- Joins a gearbox shaft to one wheel of a small robot. Torque up to 1.5 N m; bumps of 200 N act on the wheel up to 53 mm out.
- All distances run outward from the gearbox's front face.
- Shaft: 8 mm, 20 mm long, flatted to 7 mm over its outer 15 mm.
- Ball bearing, bore 10 mm: from 35 to 40 mm.
- Fixed housing round the hub: bore 19 mm from 3 to 14 mm, then 17 mm up to the bearing. A 5 mm access hole lies at 8.5 mm. The hub enters from the gearbox side, before the gearbox is fitted.
- Wheel: hexagonal hole, 8 mm across flats, from 40 to 60.5 mm. An M4 x 12 countersunk screw through a 3 mm washer pulls it against the bearing's inner ring.
- Twenty a year, in dust.

The hub is a stepped shaft, so it is turned from both ends, and the hexagon is milled. The torque passes through the hexagon's corners, which is why I choose 7075-T6 over a softer grade.

A shoulder sits at 35 mm, behind the bearing. The screw therefore clamps washer, wheel, inner ring and shoulder in one stack. For that, the 10 mm seat ends 0.3 mm short of the ring's outer face, and the hub ends 0.5 mm short of the wheel's. At the bearing's face a bump bends the hexagon with 200 x 13 / 52 = 50 MPa.

The hexagon is 7.94 mm across flats, a slip fit in 8. The M4 thread in its end is 12 mm deep and leaves almost 2 mm of wall.

At the gearbox end, an 18 mm collar clears the housing by 0.5 mm all round. It gives an M4 set screw 5 mm of wall, under the access hole and over the shaft's flat. The bore is 18 mm deep for 16 mm of shaft.

The model, in FreeCAD:

```python
"""Wheel hub. z runs outward from its gearbox end, which lies 4 mm out from the gearbox's front face.
MOTOR_FACE, BLOCK_OUT and WHEEL_OUT are measured from the robot's middle."""

import math

import FreeCAD as App
import Part
from FreeCAD import Vector

WHEEL_OUT = 189
ROW_PITCH = 24
SPOKE_HEAD_R = 7.5
CARRIER_HALF = ROW_PITCH / 2 + SPOKE_HEAD_R
MOTOR_FACE = 148
SHAFT_D = 8
BRACKET_T = 3
BEARING_BORE = 10
BEARING_W = 5
BLOCK_L = 37
HUB_GAP, HUB_COLLAR_D, HUB_COLLAR_L, HUB_STEP_D = 1, 18, 9, 12.5
HUB_NOSE_D, HUB_BORE_L, HUB_TAP, SET_SCREW_Z = 9.4, 18, 12, 4.5
HUB_HEX = 7.94
HUB_SHORT = 0.5
HUB_SHOULDER = BLOCK_L - BEARING_W - HUB_GAP
BLOCK_OUT = MOTOR_FACE + BRACKET_T
HUB_L = WHEEL_OUT + CARRIER_HALF - HUB_SHORT - BLOCK_OUT - HUB_GAP  # it ends inside the carrier, which the washer clamps on the bearing's inner ring
HUB_SEAT_END = HUB_SHOULDER + BEARING_W - 0.3


def revolved(points):
    """A turned solid from its half section, as (radius, z)."""
    profile = [Vector(r, 0, z) for r, z in points]
    face = Part.Face(Part.makePolygon(profile + profile[:1]))
    return face.revolve(Vector(0, 0, 0), Vector(0, 0, 1), 360)


def hub_outside():
    return [(HUB_COLLAR_D / 2, 0), (HUB_COLLAR_D / 2, HUB_COLLAR_L), (HUB_STEP_D / 2, HUB_COLLAR_L), (HUB_STEP_D / 2, HUB_SHOULDER), (BEARING_BORE / 2, HUB_SHOULDER),
            (BEARING_BORE / 2, HUB_SEAT_END - 0.5), (HUB_NOSE_D / 2, HUB_SEAT_END), (HUB_NOSE_D / 2, HUB_L - 1), (HUB_NOSE_D / 2 - 1, HUB_L)]


hub = revolved([(0, HUB_BORE_L), (SHAFT_D / 2, HUB_BORE_L), (SHAFT_D / 2, 0.4), (SHAFT_D / 2 + 0.4, 0), *hub_outside(), (2, HUB_L), (2, HUB_L - HUB_TAP), (0, HUB_L - HUB_TAP)])

# the hexagon that drives the carrier
corner_r = HUB_HEX / 2 / math.cos(math.pi / 6)
corners = [Vector(corner_r * math.cos(i * math.pi / 3), corner_r * math.sin(i * math.pi / 3), HUB_SEAT_END) for i in range(6)]
hexagon = Part.Face(Part.makePolygon(corners + corners[:1])).extrude(Vector(0, 0, HUB_L - HUB_SEAT_END))
around = Part.makeCylinder(BEARING_BORE / 2, HUB_L - HUB_SEAT_END, Vector(0, 0, HUB_SEAT_END))
hub = hub.cut(around.cut(hexagon))

hub = hub.cut(Part.makeCylinder(4 / 2, HUB_COLLAR_D, Vector(0, 0, SET_SCREW_Z), Vector(1, 0, 0)))  # M4

result = hub.removeSplitter()
Part.show(result)
```
